- Wets a turning mop roller evenly along its length with clean water from one small diaphragm pump.
- Origin: floor under the robot's centre; x left, y rear, z up, mm.
- Above it: the flat inner roof of the mop hood, PC-ABS, at z 48.3. Water comes down through a Ø2 hole in that roof at (52, 73.6).
- Below it: the roller, Ø44, axis at y 89, z 22, so its pile tops out at z 44. Full-diameter pile runs from x −128 to 126.
- Room: x −124 to 124, y 70 to 91.
- Low water pressure, permanent damp, no other load.
- 200,000 a year.

With 4.3 mm between roof and pile there is no room for a pipe with branches. The manifold is a flat 3 mm plate with open channels, and the hood's roof closes them when the two are welded. PC-ABS matches the hood for that weld, and open channels need only a plain two-plate mould.

- It has 32 outlets of 1 mm at 7.7 mm pitch, spread over 239 mm.
- Together the outlets open 25 mm², while the feed channel is only 1.3 × 1.5 = 2 mm². They are too large to even out the flow themselves. So the channel forks five times, and every outlet lies at the end of an equal path of about 185 mm.
- The lanes are 2.5 mm apart, which leaves 1.2 mm of land between them for the weld.
- The outlets lie at y 86, almost over the roller's top, and the plate's underside stays 1.3 mm above the pile.

The part in CadQuery (millimetres):

```python
"""Manifold. Its channel forks five times, so that the way to each outlet is equally long; the hood's roof closes it."""

import cadquery as cq

DRAFT = 0.6
SIDES = (1, -1)  # left, right
MOP_AT = (89, 22)
HOOD_R = 28.3
HOOD_TOP = MOP_AT[1] + HOOD_R
MANIFOLD, MANIFOLD_Z, OUTLETS, OUTLET_PITCH, CHANNEL, LANE_PITCH = (-123.4, 122, 71.5, 88.2), 45.3, 32, 7.7, 1.3, 2.5
RINSE_BARB = (52, 73.6)

MANIFOLD_X = (MANIFOLD[0] + MANIFOLD[1]) / 2
MANIFOLD_Y = (MANIFOLD[2] + MANIFOLD[3]) / 2

(feed_x, y), roof, half = RINSE_BARB, HOOD_TOP - 2, CHANNEL / 2
floor = MANIFOLD_Z + 1.5 - roof

outline = (
    cq.Sketch()
    .rect(MANIFOLD[1] - MANIFOLD[0], MANIFOLD[3] - MANIFOLD[2])
    .vertices()
    .fillet(2)
    .moved(cq.Location(cq.Vector(MANIFOLD_X, MANIFOLD_Y, 0)))
)
p = cq.Workplane("XY", origin=(0, 0, roof)).placeSketch(outline).extrude(MANIFOLD_Z - roof, taper=DRAFT)

feed = (MANIFOLD_X - half, feed_x + 1)
p = p.pushPoints([(sum(feed) / 2, y)]).rect(feed[1] - feed[0], CHANNEL).cutBlind(floor)

forks, reach = [MANIFOLD_X], OUTLET_PITCH * OUTLETS / 4
while len(forks) < OUTLETS:
    y += LANE_PITCH
    p = (
        p.pushPoints([(x, y - LANE_PITCH / 2) for x in forks])
        .rect(CHANNEL, LANE_PITCH)
        .cutBlind(floor)
        .pushPoints([(x, y) for x in forks])
        .rect(2 * reach + CHANNEL, CHANNEL)
        .cutBlind(floor)
    )
    forks, reach = [x + way * reach for x in forks for way in SIDES], reach / 2

p = p.pushPoints([(x, y) for x in forks]).hole(1)

result = p
```
